- At the elbow of a desktop robot arm, this plate links two levelling parallelograms. It never tilts while the arm moves.
- Datum: the elbow axis, z outward from the plate's inner face, x to the rear, y up.
- Turns on an M6 bolt in a flanged bearing, 6 x 13 x 5 with a 15 x 1 flange, from z = 0 to 5.
- Front pin at (-16.4, 19.5): a rod's bearing rests on the lug at z = 6.8.
- Rear pin at (29.3, 12.8): another rod's bearing rests at z = 16.8, outside the first rod.
- Both pins are M4 x 16 screws from outside, reaching 10.2 mm below those two levels. Only the bearings' inner rings, 6.9 mm across, may be touched; the shields round them lie 0.3 mm deeper, out to 10.8 mm.
- The upper arm's fork swings past 1 mm inside the plate, always below y = 9. A flat lead of three 1.1 mm wires runs down between them, at about x = 15.
- Each rod pulls or pushes with up to 7 N.
- 200 a year.

The rods run in two planes, so the plate is 6 mm thick with a tall lug at the rear that rises to 16 mm, braced by a small rib. The front lug is the plate itself.

One screw length serves both pins. In the tall lug the lock nut therefore sits at the end of a pocket 12.8 mm deep from the inner face, with 3.2 mm of plastic left to clamp. At the front the pocket is 3.2 mm deep, with 2.8 mm left; the nut and the screw's end stand out of the inner face there, by up to 3.4 mm, but above the fork's sweep. Low conical bosses, 0.8 mm high and 8 mm across, touch the inner rings only.

With the fork only 1 mm away the lead would be pinched. A recess 2.4 mm deep behind the hub gives it 3.4 mm.

It is PLA, printed on its inner face with the lug upward and supports in the pockets and the recess; the bearing seat is reamed.

CAD program (CadQuery, mm):

```python
"""Near elbow plate."""

import math
import cadquery as cq

LOW_LEVER = (32, 23.5)        # length and angle of the lower levelling parallelograms' short side
TOP_LEVER = (25.5, 130)       # the same of the upper ones
SEAT_D = 12.93                # reamed press seat for F686 and F624 bearings
FLANGE_ROOM = 15.3
M4_HOLE = 4.4
NUT_ROOM = 0.2                # over a nut's flats
LEAD_IN = 0.4
PIN_BOSS_D = 8
PIN_BOSS_H = 0.8
BEARING_W = 5
FLANGE_T = 1
SHIM_T = 1
NUTS = {3: (5.5, 2.4), 4: (7, 3.2), 5: (8, 4.7), 6: (10, 5.2)}  # across flats, height
LUG_R = 8
ARM_HALF = 12.5
PLATE_IN, PLATE_T = ARM_HALF + SHIM_T, 6
LOW_LUG_Y = 29.5
LOW_LUG_WALL = 3.2
PLATE_HUB, LEAD_WAY = 11.5, 2.4   # rear flat of an elbow plate's hub, and the depth of the servo lead's way behind it


def polar(r, angle, start=(0, 0)):
    return start[0] + r * math.cos(math.radians(angle)), start[1] + r * math.sin(math.radians(angle))


def bearing_seat(face_z, sunk=FLANGE_T):
    """The seat of a flanged bearing whose flange stops on a shoulder this far below the face."""
    shoulder = face_z - sunk
    end = shoulder - BEARING_W
    return (
        cq.Workplane("XZ")
        .polyline([(0, face_z), (FLANGE_ROOM / 2, face_z), (FLANGE_ROOM / 2, shoulder), (SEAT_D / 2 + LEAD_IN, shoulder),
                   (SEAT_D / 2, shoulder - LEAD_IN), (SEAT_D / 2, end), (0, end)])
        .close()
        .revolve(360, (0, 0, 0), (0, 1, 0))
    )


def octagon(flats, centre=(0, 0), angle=0):
    """Corners of an octagon with a flat toward the angle."""
    return [polar(flats / math.cos(math.pi / 8), angle + 22.5 + 45 * k, centre) for k in range(8)]


def rod_lug(body, centre, thickness, nut_depth=NUTS[4][1]):
    """A close hole for an M4 screw, with its nut sunk in the inner face and a boss for the rod's bearing on the outer."""
    boss = cq.Solid.makeCone(PIN_BOSS_D / 2 + PIN_BOSS_H, PIN_BOSS_D / 2, PIN_BOSS_H, cq.Vector(*centre, thickness))
    inner_face = cq.Workplane("XY", origin=(*centre, 0))
    hole = inner_face.circle((M4_HOLE - 0.2) / 2).extrude(thickness + PIN_BOSS_H)
    corners = [polar((NUTS[4][0] + NUT_ROOM) / math.sqrt(3), 30 + 60 * k) for k in range(6)]
    nut = cq.Workplane("XY", origin=(*centre, 0)).polyline(corners).close().extrude(nut_depth)
    return body.union(cq.Workplane(obj=boss)).cut(hole).cut(nut)


rear, front = polar(*LOW_LEVER), polar(*TOP_LEVER)
r, f = octagon(LUG_R, rear), octagon(LUG_R, front)
outline = [(-12.5, -4.5), (-7, -11), (6, -11), (PLATE_HUB, -4.5), (PLATE_HUB, 1.5), (15, r[5][1]), r[6], r[7], r[0], r[1], (23, r[1][1]), (14, 25.5), (-10.5, 25.5),
           f[1], f[2], f[3], f[4], f[5], (-12.5, 7)]
top = LOW_LUG_Y - PLATE_IN

plate = cq.Workplane("XY").polyline(outline).close().extrude(PLATE_T).faces(">Z").edges().chamfer(2)

sections = [
    cq.Wire.makePolygon([cq.Vector(*p, z) for p in octagon(flats, rear)], close=True)
    for flats, z in ((LUG_R, PLATE_T - 2), (LUG_R - 0.3, top - 2), (5.5, top))
]
plate = plate.union(cq.Workplane(obj=cq.Solid.makeLoft(sections, True)))

rib = (
    cq.Workplane("XZ", origin=(0, rear[1] + 4.5, 0))
    .polyline([(rear[0] - 11.5, PLATE_T - 2), (rear[0] - 6, PLATE_T - 2), (rear[0] - 6, top - 3), (rear[0] - 7.5, top - 3), (rear[0] - 11.5, PLATE_T)])
    .close()
    .extrude(9)
)
plate = plate.union(rib).cut(bearing_seat(PLATE_T, FLANGE_T + 1))

plate = rod_lug(plate, front, PLATE_T)
plate = rod_lug(plate, rear, top, top - LOW_LUG_WALL)

# the servo lead's way, where the upper arm's fork swings past the inner face
lead_way = cq.Workplane("XY", origin=(PLATE_HUB, 0, 0)).box(rear[0] + LUG_R - PLATE_HUB, rear[1], LEAD_WAY, centered=False)
plate = plate.cut(lead_way)

result = plate
```
